- Job: joins a 750 W servo motor to its machine and carries the front bearing. 20,000 a year.
- Datum: mounting face z = 0, z rearward, on the shaft axis.
- Machine: 80 mm square; pilot 70 h7, 3 high, toward −z; four M6 on a 90 mm circle, at 45° to the sides.
- Housing: starts at z = 8, bore 72, 79 across flats. Four M4 cap screws, heads in front, at x/y −22/35, −35/−22, 22/−35, 35/22. Heads may not stand proud.
- Bearing 6204: 47 outside, z = 4 to 18, held both ways; a DIN 472 circlip behind it.
- Shaft seal: 20 × 30 × 4, z = −1.5 to 2.5.
- Shaft circlip: DIN 471, 20 × 1.2, z = 2.8 to 4. It goes on from the front, before the seal, and turns with the shaft.
- Loads: 445 N radial at the bearing; axial 228 N outward, 108 N inward; 7.17 N m torque.
- Room: the windings begin at z = 23.
- Outside the seal: dust and splashes.

The part must hold bearing, housing and pilot on one axis, yet most of its surface touches nothing. A380 die casting gives that shape cheaply, and few of its surfaces are turned.

The plate is 8 mm thick. Behind the pilot it is cored to a 3.5 mm web, which avoids a thick slug of metal. Six ribs tie the bearing boss to the spigot. The boss is 55 mm across, so 4 mm of wall surrounds the bearing and 2.75 mm remains at the circlip groove. It ends at z = 22, 1 mm short of the windings. Inside, six short ribs form the shoulder that takes the outward load.

The spigot is 71.94 mm across, 0.06 under the housing's bore, and 5 mm long. Screw pockets are 4.5 mm deep, so a 4 mm head lies 0.5 below the face, with 3.5 mm of metal under it. They open to the nearest side. The outside has 1.5° of draft, and the rim and mounting holes are broken by 0.3 mm.

The part in build123d (millimetres):

```python
"""Front flange."""

import math
from build123d import *

FLANGE, FLANGE_T, FLANGE_R = 80, 8, 7
PILOT_D, PILOT_H = 69.98, 3  # common 80 mm servo flange: pilot 70 h7
MOUNT_CIRCLE, MOUNT_HOLE = 90, 6.5
PINWHEEL = (22, 35)  # body screws, off the axis
BODY_HOLE, BODY_POCKET, BODY_SEAT = 4.5, 8, 4.5
FRONT_BORE = 72
SPIGOT_H = 5
SPIGOT_PLAY = 0.06
FRONT_SPIGOT_BORE = 66
FRONT_SPIGOT_D = FRONT_BORE - SPIGOT_PLAY
LEAD_IN, BLEND, EDGE_BREAK = 0.5, 0.5, 0.3
CAST_DRAFT, CORE_DRAFT = 1.5, 3  # outside and inside
RIBS, RIB_T = 6, 2.4
FRONT_BEARING = (20, 47, 14, 28.6)
FRONT_BEARING_Z = 4
FRONT_BOSS_D, FRONT_BOSS_END, FLANGE_WEB = 55, 22, 0.5
FRONT_RELIEF_Z, SEAL_BOSS_D, SHOULDER_D = 3.5, 35, 40.4  # the bearing's outer ring stops on ribs
BORE_GROOVE_D = 49.5
BORE_GROOVE_W = 1.85
SEAL_D = 30
SEAL_W = 4
SEAL_Z = -1.5
SEAL_STOP_D = 28.6
BACK = (0, 0, 1)
FRONT = (0, 0, -1)
BASE = (Align.CENTER, Align.CENTER, Align.MIN)
CUT = Mode.SUBTRACT


def span(middle, size):
    return middle - size / 2, middle + size / 2


def polar(r, angle):
    return r * math.cos(math.radians(angle)), r * math.sin(math.radians(angle))


def pinwheel(x, y):
    return [(x, y), (-y, x), (-x, -y), (y, -x)]


def block(x, y, z, along="z", draft=0, r=0, mode=Mode.ADD):
    """A box between the limits; along that axis it runs from its first limit to its second and narrows by the draft."""
    limits, k = (x, y, z), "xyz".index(along)
    start, end = limits[k]
    origin = [start if i == k else sum(limits[i]) / 2 for i in range(3)]
    normal = [math.copysign(1, end - start) * (i == k) for i in range(3)]
    w, h = (abs(limits[(k + i) % 3][1] - limits[(k + i) % 3][0]) for i in (1, 2))
    with BuildSketch(Plane(origin, [i == (k + 1) % 3 for i in range(3)], normal)) as face:
        RectangleRounded(w, h, r) if r else Rectangle(w, h)
    extrude(face.sketch, amount=abs(end - start), taper=draft, mode=mode)


def posts(places, d, length, way=BACK, draft=0, mode=Mode.ADD):
    """Round posts or holes, d across at their start."""
    with Locations(*[Plane(p, z_dir=way).location for p in places]):
        if draft:
            Cone(d / 2, d / 2 - length * math.tan(math.radians(draft)), length, align=BASE, mode=mode)
        else:
            Cylinder(d / 2, length, align=BASE, mode=mode)


def turned(profile, mode=Mode.ADD):
    """A body of revolution about z through points (radius, z)."""
    with BuildSketch(Plane.XZ) as face:
        Polygon(*profile, align=None)
    revolve(face.sketch, Axis.Z, mode=mode)


def at_z(points, z):
    return [(x, y, z) for x, y in points]


def screw_pockets(screws, width, top, floor, draft):
    """Pockets for screw heads, open to the nearest flat; width holds at the floor."""
    wide = width + 2 * abs(top - floor) * math.tan(math.radians(draft))
    for x, y in screws:
        out = Vector(math.copysign(1, x), 0) if abs(x) > abs(y) else Vector(0, math.copysign(1, y))
        with BuildSketch(Plane(Vector(x, y, top) + out * 5, out, (0, 0, floor - top))) as mouth:
            SlotCenterToCenter(10, wide)
        extrude(mouth.sketch, amount=abs(top - floor), taper=draft, mode=CUT)


def ribs(inner, outer, foot, top, first=0):
    with BuildPart(mode=Mode.PRIVATE) as rib:
        block((inner, outer), span(0, RIB_T + 1), (foot, top), draft=CORE_DRAFT)
    with PolarLocations(0, RIBS, first):
        add(rib.part)


def blend(axis, at, r=BLEND):
    """Rounds the inside corners that lie at that height."""
    fillet([e for e in edges().filter_by_position(axis, at - 0.01, at + 0.01) if e.is_interior], r)


def lean(height, draft):
    return height * math.tan(math.radians(draft))


BODY_SCREWS = pinwheel(-PINWHEEL[0], PINWHEEL[1])
MOUNT_HOLES = pinwheel(*polar(MOUNT_CIRCLE / 2, 45))


def front_boss_cast(z):
    """Radius of the bearing boss as cast; its end is turned to give the chuck a true grip."""
    return FRONT_BOSS_D / 2 + 0.3 + lean(FRONT_BOSS_END - z, CAST_DRAFT)


def front_flange_core(stock=0):
    """Cored out behind the pilot and in front of the bearing, with ribs to the boss"""
    top, floor, wall = FLANGE_T + SPIGOT_H, FRONT_BEARING_Z + stock, FRONT_BEARING[1] / 2 - 1
    posts([(0, 0, top)], FRONT_SPIGOT_BORE, top - FLANGE_WEB, FRONT, CORE_DRAFT + 0.5, CUT)
    turned([(0, FLANGE_WEB), (front_boss_cast(FLANGE_WEB), FLANGE_WEB), (front_boss_cast(top), top), (0, top)])
    ribs(FRONT_BOSS_D / 2 - 2, FRONT_SPIGOT_BORE / 2 + 1.5, FLANGE_WEB, top - 2)
    turned([(0, top), (0, FRONT_RELIEF_Z), (SEAL_BOSS_D / 2, FRONT_RELIEF_Z), (SEAL_BOSS_D / 2 + 0.4, FLANGE_WEB), (wall - 0.45, FLANGE_WEB), (wall, FRONT_BEARING_Z), (wall, top)], CUT)
    ribs(SEAL_BOSS_D / 2 - 1, wall + 1.5, FLANGE_WEB, FRONT_RELIEF_Z - 0.5)
    with PolarLocations(0, RIBS):
        with Locations(((SHOULDER_D / 2 + wall + 0.5) / 2, 0, FRONT_RELIEF_Z - 0.5)):
            Box(wall + 0.5 - SHOULDER_D / 2, RIB_T + 0.3, floor - FRONT_RELIEF_Z + 0.5, align=BASE)
    blend(Axis.Z, FLANGE_WEB)


c, bore, boss, clip = LEAD_IN, FRONT_BEARING[1] / 2, FRONT_BOSS_D / 2, FRONT_BEARING_Z + FRONT_BEARING[2]
top = FLANGE_T + SPIGOT_H
with BuildPart() as flange:
    block(span(0, FLANGE), span(0, FLANGE), (FLANGE_T, 0), draft=CAST_DRAFT, r=FLANGE_R)
    turned([(0, -PILOT_H), (PILOT_D / 2 - c, -PILOT_H), (PILOT_D / 2, c - PILOT_H), (PILOT_D / 2, FLANGE_T), (FRONT_SPIGOT_D / 2, FLANGE_T),
            (FRONT_SPIGOT_D / 2, top - c), (FRONT_SPIGOT_D / 2 - c, top), (0, top)])
    front_flange_core()
    turned([(0, top), (front_boss_cast(top), top), (boss, top + 1), (boss, FRONT_BOSS_END), (0, FRONT_BOSS_END)])
    turned([(0, -PILOT_H), (SEAL_D / 2 + c, -PILOT_H), (SEAL_D / 2, c - PILOT_H), (SEAL_D / 2, SEAL_Z + SEAL_W), (SEAL_STOP_D / 2, SEAL_Z + SEAL_W),
            (SEAL_STOP_D / 2, FRONT_BEARING_Z), (bore, FRONT_BEARING_Z),
            (bore, clip), (BORE_GROOVE_D / 2, clip), (BORE_GROOVE_D / 2, clip + BORE_GROOVE_W), (bore, clip + BORE_GROOVE_W),
            (bore, FRONT_BOSS_END - c), (bore + c, FRONT_BOSS_END), (0, FRONT_BOSS_END)], CUT)
    screw_pockets(BODY_SCREWS, BODY_POCKET, 0, BODY_SEAT, CORE_DRAFT)
    posts(at_z(BODY_SCREWS, 0), BODY_HOLE, FLANGE_T, mode=CUT)
    posts(at_z(MOUNT_HOLES, 0), MOUNT_HOLE, FLANGE_T, mode=CUT)
    for z in (0, FLANGE_T):  # rim and mounting holes are broken on both faces
        face = flange.faces().filter_by(Plane.XY).filter_by_position(Axis.Z, z - 0.01, z + 0.01).sort_by(SortBy.AREA)[-1]
        mouths = [e for e in face.edges().filter_by(GeomType.CIRCLE) if abs(e.radius - MOUNT_HOLE / 2) < 0.01]
        chamfer([*face.outer_wire().edges(), *mouths], EDGE_BREAK)

result = flange.part
```
